The control bay of a transfer switch is a frame, 610 mm wide and 1600 mm deep, on a separate steel base. This part is its floor. x is measured from the left side, y from the front face.

- Four posts, 40 wide and 60 deep, stand on its corners.
- The base's rails are tapped M8 at x 127 and 483, y 20 and 1580.
- The rails have fork openings from x 247.5 to 608.5, front and rear, with little steel above them. A fork can press up there with 10 kN, and the floor must stiffen both edges.
- Alarm and data lines of the site come up in a conduit with an M40 gland at x 100, y 310.
- Elsewhere the floor is closed. Protection is IP20, in an indoor room of 0 to 40 °C.
- Quantity: 40 a year.

What decides this floor is its two edges over the fork openings. A flat edge of 3 mm sheet would simply bend: a strip 50 wide has a section modulus of 50 x 3² / 6 = 75 mm³. Folded upright, the same strip has 3 x 50² / 6 = 1250 mm³. So the sheet is turned up 50 mm at front and rear. That alone is still too weak. A fork's 10 kN in the middle of the 361 mm opening makes 10 000 x 361 / 4 = 902 500 Nmm. With the floor beside it as a second leg, a sill has about 2000 mm³, so it would see 450 MPa, and S235 yields at 235. The rail's strip above the opening, 20 high, is too slight to take the other half. So the base's designer is asked for a bar of S355, 70 wide, 20 high and 450 long, welded behind each rail from x 200 to 650, flush with the rail's top. Its section modulus is 70 x 20² / 6 = 4667 mm³, so it carries the 10 kN alone at 193 MPa, and S355 of this thickness yields at 345. A loaded lift must confirm it. The base still lacks both bars and needs them before this floor is made; without them no fork may lift here. The floor will lie flat on both bars and has no hole over them.

The sills end 3 mm short of the posts. Relief cuts part them from the corners, which stay flat as seats for the posts to be welded on.

Four 9 mm holes pass the M8 screws into the base. One hole of 40.3 mm takes the M40 gland, well to the left of the forks.

The part is laser cut from S235 and folded, then powder coated with the frame. Forty a year don't pay for a press tool.

The part in OpenSCAD (millimetres):

```openscad
// Control floor. Its front face lies at y = 40, so every y here is 40 more than from that face.

$fn = 96;

BEND_R = 3;  // inside
FRAME_T = 3;
CLEAR_M8 = 9;  // clearance hole
CONTROL_W = 610;
FRAME_FRONT = 40;
FRAME_D = 1600;
FRAME_REAR = FRAME_FRONT + FRAME_D;
MID_Y = FRAME_FRONT + FRAME_D / 2;
FLOOR_BOLT_Y = 20;
FLOOR_BOLT_INSET = 127;
POST_W = 40;
SILL_H = 50;
WIRE_HOLE_D = 40.3;  // gland hole M40
SITE_ENTRY = [100, 350];  // in the floor, for the conduit of the alarm and Modbus lines
eps = 0.01;

module hole(d, at) {
    translate([at[0], at[1], -eps])
        cylinder(d = d, h = FRAME_T + 2 * eps);
}

// Section along the bay, rounded at the two lower corners.
module trough(inset, top) {
    bend_at = BEND_R + FRAME_T;
    hull() {
        for (y = [FRAME_FRONT + bend_at, FRAME_REAR - bend_at])
            translate([y, bend_at])
                circle(r = bend_at - inset);
        translate([FRAME_FRONT + inset, bend_at])
            square([FRAME_D - 2 * inset, top - bend_at]);
    }
}

module folded(start, end) {
    translate([start, 0, 0])
        rotate([90, 0, 90])
            linear_extrude(end - start)
                difference() {
                    trough(0, SILL_H);
                    trough(FRAME_T, SILL_H + 1);
                }
}

// The floor of a bay, with a sill folded up between the posts at front and rear.
module floor_pan(width) {
    relief = FRAME_T;
    difference() {
        union() {
            folded(POST_W + relief, width - POST_W - relief);
            linear_extrude(FRAME_T) {
                translate([width / 2, MID_Y])
                    square([width, FRAME_D - 6 * FRAME_T], center = true);
                for (x = [POST_W / 2, width - POST_W / 2])
                    translate([x, MID_Y])
                        square([POST_W, FRAME_D], center = true);
            }
        }
        floor_bolts(width);
    }
}

module floor_bolts(width) {
    for (x = [FLOOR_BOLT_INSET, width - FLOOR_BOLT_INSET],
         y = [FRAME_FRONT + FLOOR_BOLT_Y, FRAME_REAR - FLOOR_BOLT_Y])
        hole(CLEAR_M8, [x, y]);
}

difference() {
    floor_pan(CONTROL_W);
    hole(WIRE_HOLE_D, SITE_ENTRY);
}
```
